When the screw of a drill press vise is wound back, this hidden piece makes the sliding jaw follow, against a pull of up to 4.3 kN. Measured from the screw's axis, it works on a neck 6 mm in diameter and 6.5 mm long behind a 9.7 mm collar; it sits in a round-ended pocket in the jaw, 5 mm wide along the screw and 21 mm across, which ends 2.3 mm above the axis and is closed by a flat plate 20.15 mm below it. It has to go in from below once the screw is in place, needs no adjustment, runs in grease, and is wanted 20,000 times a year.

Entry from below, past a screw that is already there, calls for a horseshoe that is open at the top. It is blanked from 4.76 mm S355 strip, which slides into the 5 mm pocket with 0.24 mm to spare, then tumbled and zinc plated.

The notch is 6.5 mm wide for the 6 mm neck. Its legs are 5 mm wide, so the die has more than one strip thickness to cut, and they rise 2 mm above the axis to wrap further round the collar. The collar then bears on about 24.5 mm²: 4,300 / 24.5 = 175 MPa, half of the steel's yield.

The piece is 22.15 mm high, so it stands on the closing plate with 0.3 mm free above, and nothing needs setting. At 16.5 mm wide it clears the pocket's round ends. Corners of 2 mm ease it in.

CAD program (CadQuery, mm):

```python
"""Retainer."""

import cadquery as cq

AXIS_Z = 35  # height of the lead screw
RUNNER_Z = 15
TONGUE_Z = RUNNER_Z - 0.15  # top of the closing plate
KEEPER_T = 4.76
NECK_D = 6
RETAINER_W, RETAINER_T, RETAINER_R, RETAINER_TOP = 16.5, KEEPER_T, 2, 2
NOTCH_W = NECK_D + 0.5

side = RETAINER_W / 2
bottom = TONGUE_Z - AXIS_Z
r = RETAINER_R

# The lip fillets run straight into the round bottom of the notch
result = (
    cq.Workplane("XY")
    .moveTo(-side + r, bottom)
    .lineTo(side - r, bottom)
    .tangentArcPoint((r, r))
    .lineTo(side, RETAINER_TOP - r)
    .tangentArcPoint((-r, r))
    .lineTo(NOTCH_W / 2 + r, RETAINER_TOP)
    .tangentArcPoint((-r, -r))
    .tangentArcPoint((-NOTCH_W, 0))
    .tangentArcPoint((-r, r))
    .lineTo(-side + r, RETAINER_TOP)
    .tangentArcPoint((-r, -r))
    .lineTo(-side, bottom + r)
    .tangentArcPoint((r, -r))
    .close()
    .extrude(RETAINER_T)
)
```
